This part joins a magnetic treatment coil to a robot's tool flange, and also serves as a force sensor's spring. Heights are from the flange's face, positive toward the robot.

- Flange: ISO 9409-1-50-4-M6, 31.5 mm recess. Bolts at 28° and every 90°, dowel at 73°.
- Coil stem: 22 mm across, parallel to the flange's axis, 68 mm from it at 90°. It has its full diameter from -18 to 5 mm and is 21.7 mm across from 6 to 12 mm, with a groove 6 mm wide and 19.4 mm across at -3 mm. A 4 mm dowel beside it, 17.5 mm from the stem's axis at 225°, sets its angle.
- The coil must come off with one screw, and must not fall if that screw works loose.
- A strain gauge, 12 × 9 mm, sits 44 mm from the flange's axis. 10 N on the coil, 5 mm from that axis, must strain it by at least 20 millionths. Two thin leads come out of the flange's bore, one to the gauge and one to the stem's top.
- Up to 50 N on the coil. 100 a year.

The gauge sets the plate. 10 N acts 39 mm from it; on a section 36 mm wide and 6 mm thick that is 1.8 MPa, or 25 millionths. A thicker plate would soon fall below 20. At 50 N the stress there is still only 9 MPa.

The stem needs more height than 6 mm, so the plate ends in a block 30 mm high, bored for the stem and slit by 2 mm. One M6 screw closes it. That screw runs 13 mm from the stem's axis, so its edge lies 1 mm inside the stem's outline, in the groove. If it works loose, it still carries the coil.

Countersunk M6 heads keep the underside flat. A pilot 3 mm high centres the plate, so the flange's dowel gets a slot, as does the stem's. A channel 2.5 mm deep takes the leads out under the flange.

It is milled from 7075, which gives the clamp a strong thread. At 100 a year no tooling is worth it.

The part in FreeCAD (millimetres):

```python
"""Coil holder. The flange's face lies at z = -51, and +z points toward the robot."""

import FreeCAD as App
import Part
from FreeCAD import Vector
from math import atan2, cos, sin, sqrt


def spaced(count, first=0.0):
    """Angles at even steps round a circle."""
    return [first + 360 * k / count for k in range(count)]


SLIDE = 0.015  # off a shaft's radius: a pilot in its H7 bore
DOWEL_PLAY, DOWEL_FREE = 0.03, 0.25  # a dowel that clocks a piece stands in a slot: so much wider than it, and so much free toward each end
LEAD = 0.5  # lead-in chamfer
CLEAR = {2.5: 2.9, 3: 3.4, 4: 4.5, 5: 5.5, 6: 6.6, 8: 9}
SUNK_HEAD = 2.24  # ISO 10642 head, in diameters
SUNK_BELOW = 0.3  # a countersunk head lies this far under the face
FLANGE_Z = -51
ISO_PILOT_R = 15.75
ISO_BOLT_R = 25
ISO_M = 6
ISO_DOWEL = 6
ISO_AT = spaced(4, 45)
ISO_DOWEL_AT = 90
HEAD_TURN = -17  # of the tool head against the coil
HOLDER_R, HOLDER_THICK, HOLDER_PILOT = 33, 6, 3
CLAMP_HALF, CLAMP_Y0, CLAMP_Y1, CLAMP_TOP, CLAMP_LOW, CLAMP_CORNER = 18, 50, 95, -39, -69, 4
STEM_Y = 68
STEM_R = 11
STEM_BOLT_R = 17.5
STEM_DOWEL = 4
STEM_DOWEL_AT = 225
STEM_LEAD = 1
SLIT = 2
CLAMP_SCREW_Y = STEM_Y + 13
CLAMP_SCREW_Z = -54
CLAMP_M = 6
CLAMP_THREAD = 11
CHANNEL = 4
CHANNEL_DEEP = 2.5
CHANNEL_END = 36


def revolved(points):
    """The solid of a profile of (r, z) points, revolved about z."""
    corners = [Vector(r, 0, z) for r, z in points]
    face = Part.Face(Part.makePolygon(corners + corners[:1]))
    return face.revolve(Vector(0, 0, 0), Vector(0, 0, 1), 360)


def slot(apart, width):
    """The face of a slot along x, with its end centres so far apart."""
    h, r = apart / 2, width / 2
    return Part.Face(Part.Wire([
        Part.Arc(Vector(h, -r, 0), Vector(h + r, 0, 0), Vector(h, r, 0)).toShape(),
        Part.LineSegment(Vector(h, r, 0), Vector(-h, r, 0)).toShape(),
        Part.Arc(Vector(-h, r, 0), Vector(-h - r, 0, 0), Vector(-h, -r, 0)).toShape(),
        Part.LineSegment(Vector(-h, -r, 0), Vector(h, -r, 0)).toShape(),
    ]))


def circle_of(radius, angles, z=0, upward=False):
    """Places on a bolt circle; holes and screws go toward -z, or toward +z if upward."""
    flip = App.Placement(Vector(radius, 0, z), App.Rotation(Vector(1, 0, 0), 180 * upward))
    return [App.Placement(Vector(0, 0, 0), App.Rotation(Vector(0, 0, 1), a)) * flip for a in angles]


def countersink(places, m, deep):
    """Clearance holes for ISO 10642 heads."""
    mouth, bore = SUNK_HEAD * m / 2 + SUNK_BELOW, CLEAR[m] / 2
    tool = revolved([(0, -deep), (bore, -deep), (bore, bore - mouth), (mouth + 0.2, 0.2), (0, 0.2)])
    return [tool.transformed(place.toMatrix()) for place in places]


def dowel_slot(places, d, deep):
    """Slots along each place's x, which points at the pilot or the stem, so that the two never fight."""
    tool = slot(2 * DOWEL_FREE, d + DOWEL_PLAY).extrude(Vector(0, 0, -deep))
    return [tool.transformed(place.toMatrix()) for place in places]


HOLDER_FACE = FLANGE_Z - HOLDER_THICK
HOLDER_HOLES = circle_of(ISO_BOLT_R, [a + HEAD_TURN for a in ISO_AT], HOLDER_FACE, True)
HOLDER_DOWEL = circle_of(ISO_BOLT_R, [ISO_DOWEL_AT + HEAD_TURN], HOLDER_FACE, True)
CLAMP_PLACE = Vector(CLAMP_HALF, CLAMP_SCREW_Y, CLAMP_SCREW_Z)
STEM_PLACE = App.Placement(Vector(0, STEM_Y, 0), App.Rotation())
STEM_DOWEL_DEEP = 6
CLAMP_DOWEL = [STEM_PLACE * p for p in circle_of(STEM_BOLT_R, [STEM_DOWEL_AT], CLAMP_LOW, True)]


def holder_plate():
    r = 18  # fillet between the disc and the arm
    x = CLAMP_HALF + r
    y = sqrt((HOLDER_R + r) ** 2 - x ** 2)
    lean = atan2(y, x)
    rim_x, rim_y = HOLDER_R * cos(lean), HOLDER_R * sin(lean)
    mid_x, mid_y = x - r * cos(lean / 2), y - r * sin(lean / 2)
    z = HOLDER_FACE
    right, left = Vector(CLAMP_HALF, y, z), Vector(-CLAMP_HALF, y, z)
    right_end, left_end = Vector(CLAMP_HALF, STEM_Y, z), Vector(-CLAMP_HALF, STEM_Y, z)
    right_rim, left_rim = Vector(rim_x, rim_y, z), Vector(-rim_x, rim_y, z)
    outline = Part.Wire([
        Part.LineSegment(right, right_end).toShape(),
        Part.LineSegment(right_end, left_end).toShape(),
        Part.LineSegment(left_end, left).toShape(),
        Part.Arc(left, Vector(-mid_x, mid_y, z), left_rim).toShape(),
        Part.Arc(left_rim, Vector(0, -HOLDER_R, z), right_rim).toShape(),
        Part.Arc(right_rim, Vector(mid_x, mid_y, z), right).toShape(),
    ])
    return Part.Face(outline).extrude(Vector(0, 0, HOLDER_THICK))


def clamp_block():
    block = Part.makeBox(2 * CLAMP_HALF, CLAMP_Y1 - CLAMP_Y0, CLAMP_TOP - CLAMP_LOW, Vector(-CLAMP_HALF, CLAMP_Y0, CLAMP_LOW))
    return block.makeFillet(CLAMP_CORNER, [e for e in block.Edges if e.BoundBox.ZLength > 1])


pilot_r, pilot_top = ISO_PILOT_R - SLIDE, FLANGE_Z + HOLDER_PILOT
pilot = revolved([(0, FLANGE_Z), (pilot_r, FLANGE_Z), (pilot_r, pilot_top - LEAD), (pilot_r - LEAD, pilot_top), (0, pilot_top)])
part = holder_plate().fuse(clamp_block()).fuse(pilot).removeSplitter()

tools = countersink(HOLDER_HOLES, ISO_M, HOLDER_THICK)  # ISO 9409-1-50-4-M6
tools += dowel_slot(HOLDER_DOWEL, ISO_DOWEL, HOLDER_THICK)
tools.append(Part.makeCylinder(STEM_R, CLAMP_TOP - CLAMP_LOW, Vector(0, STEM_Y, CLAMP_LOW)))
tools.append(Part.makeCone(STEM_R + STEM_LEAD, STEM_R - STEM_LEAD, 2 * STEM_LEAD, Vector(0, STEM_Y, CLAMP_LOW)))
tools += dowel_slot(CLAMP_DOWEL, STEM_DOWEL, STEM_DOWEL_DEEP + 1)

# the two thin leads, to the gauge and to the stem's top, are bedded in it with silicone
channel = slot(CHANNEL_END, CHANNEL).extrude(Vector(0, 0, CHANNEL_DEEP + HOLDER_PILOT))
channel_place = App.Placement(Vector(0, CHANNEL_END / 2, FLANGE_Z - CHANNEL_DEEP), App.Rotation(Vector(0, 0, 1), 90))
tools.append(channel.transformed(channel_place.toMatrix()))

tools.append(Part.makeBox(SLIT, CLAMP_Y1 - STEM_Y, CLAMP_TOP - CLAMP_LOW, Vector(-SLIT / 2, STEM_Y, CLAMP_LOW)))
tools.append(Part.makeCylinder(CLEAR[CLAMP_M] / 2, 2 * CLAMP_HALF - CLAMP_THREAD, CLAMP_PLACE, Vector(-1, 0, 0)))  # the thread begins beyond the stem
tools.append(Part.makeCylinder(CLAMP_M / 2, 2 * CLAMP_HALF, CLAMP_PLACE, Vector(-1, 0, 0)))

for tool in tools:
    part = part.cut(tool)

result = part.removeSplitter()
Part.show(result)
```
